Face of a machine's position display: three rows of five digits, each of seven green lights. Unlit digits should hardly show. Datum: the window's middle.
- Digit centres: x -61, -41.3, -21.6, -1.9 and 17.8; y 31.5, 0 and -31.5.
- Lights of one digit, from its centre: top, middle and bottom at y 11, 0 and -11; sides at x ±5.8, y ±5.5. All are shifted sideways for a 7 degree slant.
- It is bonded on a flat panel and must hide an opening 102 x 94 round x -21.6, standoffs at x ±88, y ±43, and a stud at x 106, y -37.
- Screw heads above and below leave 114 mm of height.
- Students touch and wipe it. 300 a year.

A printed plastic window would scratch under daily wiping. A sheet of 304 stainless lasts, but a polished face would miss a need: open slots don't reflect, so in a mirror all fifteen unlit digits stand out as eights. The sheet is therefore powder-coated matt black, which reflects about 5%. Behind the slots goes a smoked film 100 x 92 mm and 0.05 mm thick, round x -21.6, that passes 30% of the light. Room light crosses it twice, so an unlit slot sends back at most 0.3 x 0.3 = 9%, while a lit one keeps 30%. The film is asked of the display's designer, on the front of the diffuser, which lies 0.1 mm behind the sheet; on the sheet's own back its glue would lie bare in the slots and gather dust. The light shines through 105 laser-cut slots, one for each bar of a digit.

The slots are 2.2 mm wide with round ends. Uprights are 8.2 mm long and crossbars 8.6 mm, which leaves at least 1.2 mm of metal between neighbouring slots. No bar runs into the next, and no figure has a loose island.

At 1 mm thick the sheet is easy to cut this finely, and bonding to the panel keeps it flat.

The outline is 234 x 110 mm. The width covers the earth stud at x 106 with 11 mm to spare, and the height hides the opening and stays clear of the screw heads. Corners are rounded to 4 mm. Laser-cut steel is sharp under a wiping hand, so on the face the edges of the outline and of every slot are broken by 0.2 mm before the sheet is coated. Between neighbouring slots at least 0.8 mm of the face stays flat.

The model, in CadQuery:

```python
"""Readout window."""

import math
import cadquery as cq

WINDOW_W = 234
WINDOW_H = 110
WINDOW_T = 1
EDGE_BREAK = 0.2  # on the face, round the outline and every slot
DIGITS = [(-61 + 19.7 * k, 31.5 * row) for row in (1, 0, -1) for k in range(5)]  # from the window's middle
DIGIT_SLANT = 7
DIGIT_HALF = (5.8, 11)
SEGMENT_W = 2.2
SEGMENTS = {"A": (0, 1), "B": (1, 0.5), "C": (1, -0.5), "D": (0, -1), "E": (-1, -0.5), "F": (-1, 0.5), "G": (0, 0)}


def segment(name):
    """The middle and the angle of one bar of a slanted digit."""
    x, y = (share * half for share, half in zip(SEGMENTS[name], DIGIT_HALF))
    return x + y * math.tan(math.radians(DIGIT_SLANT)), y, 90 - DIGIT_SLANT if x else 0


# a matt black sheet through which the segments shine
window = (
    cq.Workplane("XY")
    .box(WINDOW_W, WINDOW_H, WINDOW_T, centered=(True, True, False))
    .edges("|Z")
    .fillet(4)
)

for x, y, angle in map(segment, SEGMENTS):
    bars = (
        cq.Workplane("XY")
        .pushPoints([(x + dx, y + dy) for dx, dy in DIGITS])
        .slot2D((6 if angle else 6.4) + SEGMENT_W, SEGMENT_W, angle)
        .extrude(WINDOW_T)
    )
    window = window.cut(bars)

window = window.faces(">Z").edges().chamfer(EDGE_BREAK)  # hands wipe over these

result = window
```
